- We need 240 a year, two for each shredder stand.
- The rail supports one long side of the base frame on which the cutting chamber stands.
- Datum: middle of the chamber; x runs along the shafts, y outward, heights from the floor.
- It fits between two cross members of the top frame, whose facing sides are at x = -375 and x = 460. Both are 80 mm high, with their tops at 780 mm.
- The frame's long rail lies outside it, with its inner face at y = 280.
- The base's side tube rests on top, from y = 195 to y = 295.
- Shredded plastic falls inside y = 195, and nothing may stand in its way.
- Load: half of the machine's 930 kg, 4.6 kN, and up to 10.5 kN from the gearbox in a jam.
- The hall is dusty and gets hosed nearby.

The long rail alone would catch only 15 mm of the base's 100 mm wide side tube. This rail fills the space beside it and supports another 80 mm.

It is S235 tube, 80 x 80 x 6 mm, sawn square to 835 mm and welded in. At 80 mm high it is flush with the cross members above and below. At 80 mm wide its inner face is at y = 200, 5 mm clear of the falling plastic; a 100 mm tube would stand 15 mm into it.

As an upper bound, put both loads at mid-length on simple supports: 15.1 kN x 835 / 4 = 3.15 kNm. Over 38.9 cm³ that is 81 MPa, well under the 235 MPa yield, without counting the base tube's own stiffness.

Welding closes both ends, so a 4 mm hole in the underside lets the heated air out.

CAD program (CadQuery, mm):

```python
"""Bearer rail. The origin is the middle of the tube, which lies at x = 42.5, y = 240 and 740 above the floor; Z is up."""

import cadquery as cq

TUBE = 80
STAND_SECTION = (TUBE, TUBE, 6, 8)
STAND_L = 1300
STAND_X = 195
CROSS_RAIL_X = 500
VENT_D = 4  # lets the air out of a tube that is welded shut
LEG_X = (STAND_L - TUBE) / 2
BEARER_RAIL_L = CROSS_RAIL_X - STAND_X + LEG_X - TUBE  # inside each long rail, a tube carries the side of the base

length = BEARER_RAIL_L
section = STAND_SECTION

wide, high, wall, corner = section
bore = (
    cq.Workplane("XY")
    .box(length, wide - 2 * wall, high - 2 * wall)
    .edges("|X")
    .fillet(corner - wall)
)
vent = cq.Workplane("XY").circle(VENT_D / 2).extrude(-wide)  # a square-cut rail is vented underneath

result = (
    cq.Workplane("XY")
    .box(length, wide, high)
    .edges("|X")
    .fillet(corner)
    .cut(bore)
    .cut(vent)
)
```
